- One of two discs that turn a fast orbit into a slow rotation, 29 to 1, inside thirty fixed pins.
- Datum: the disc's own axis and lower face. It orbits the drum's axis at 2 mm.
- Fixed pins: 10 mm across, on a 168 mm circle about the drum's axis.
- Centre: caged rollers, 76 mm over the outside and 14 long, run directly in the disc with 13 kN.
- Drive: twelve rollers, 17.026 mm across, each with 0.028 mm of clearance on its pin; the pins stand in the output on a 102 mm circle. The worst takes 3.3 kN. Torque is 500 N m a disc.
- Height: two discs and a 2 mm ring between them share 34.2 mm. The second disc orbits half a turn behind.
- Play should stay near 0.002 mm, but there is no machine here that grinds profiles.
- 3,000 a year.

Thirty pins and a ratio of 29 give 29 lobes. Their outline is a shortened epicycloid, set inward by the pin's radius. Its valleys have a radius of 5.3 mm, which a cutter of up to 10 mm can follow.

Rollers run straight in the bore, so the disc is 100Cr6, hardened through to 60 HRC. Hardening moves the shape, and no grinder here can follow the lobes to correct it. The lobes are therefore milled with 0.03 mm of stock a side and the holes with 0.02, less the expected growth. The disc is quenched in a press and lapped to size in a master pin ring and carrier. Bore and faces are ground.

The twelve holes are 21 mm: the roller plus twice the throw, less the roller's 0.028 of clearance, plus 0.002 of play. That leaves 2.5 mm to the bore, the thinnest place. At 16 mm thick, two discs and their ring leave 0.2 mm free.

Both discs can be alike, the second turned by half a turn; a small cone at 70 mm radius marks the angle.

CAD program (CadQuery, mm):

```python
"""Cycloid disc."""

import cadquery as cq
from math import cos, hypot, pi, sin

EDGE = 0.5
RING_PINS = 30
RING_CIRCLE = 168
RING_PIN_D = 10
LOBES = RING_PINS - 1
THROW = 2
DISC_T = 16
MARK_D, MARK_R = 3, 70  # timing mark
CAM_D = 60
CAM_ROLLER_D = 8
DISC_BORE = CAM_D + 2 * CAM_ROLLER_D
PINS = 12
PIN_CIRCLE = 102
DISC_HOLE_D = 21


def lobe_point(lobe):
    """A point of the disc's outline, a shortened epicycloid less the pin's radius; lobe counts from a valley on +x."""
    t = 2 * pi * lobe / LOBES
    x = RING_CIRCLE / 2 * cos(t) - THROW * cos(RING_PINS * t)
    y = RING_CIRCLE / 2 * sin(t) - THROW * sin(RING_PINS * t)
    nx = RING_CIRCLE / 2 * cos(t) - THROW * RING_PINS * cos(RING_PINS * t)
    ny = RING_CIRCLE / 2 * sin(t) - THROW * RING_PINS * sin(RING_PINS * t)
    inward = RING_PIN_D / 2 / hypot(nx, ny)
    return x - inward * nx, y - inward * ny


def lobe_steps(count):
    """Places from one crest to the next, closer together in the tight valley."""
    return [k / count - 0.5 + 0.7 * sin(2 * pi * k / count) / (2 * pi) for k in range(count + 1)]


outline = cq.Workplane("XY")
for lobe in range(LOBES):
    outline = outline.spline([lobe_point(lobe + step) for step in lobe_steps(24)])

disc = (
    outline.close()
    .extrude(DISC_T)
    .faces(">Z")
    .workplane(origin=(0, 0, DISC_T))
    .hole(DISC_BORE)
    .edges("%CIRCLE")
    .chamfer(EDGE)
    .faces(">Z")
    .workplane(origin=(0, 0, DISC_T))
    .polarArray(PIN_CIRCLE / 2, 0, 360, PINS)
    .cskHole(DISC_HOLE_D, DISC_HOLE_D + 2 * EDGE, 90)
)

mark = cq.Solid.makeCone(0, MARK_D / 2, MARK_D / 2, pnt=cq.Vector(MARK_R, 0, DISC_T - MARK_D / 2))

result = disc.cut(cq.Workplane(obj=mark))
```
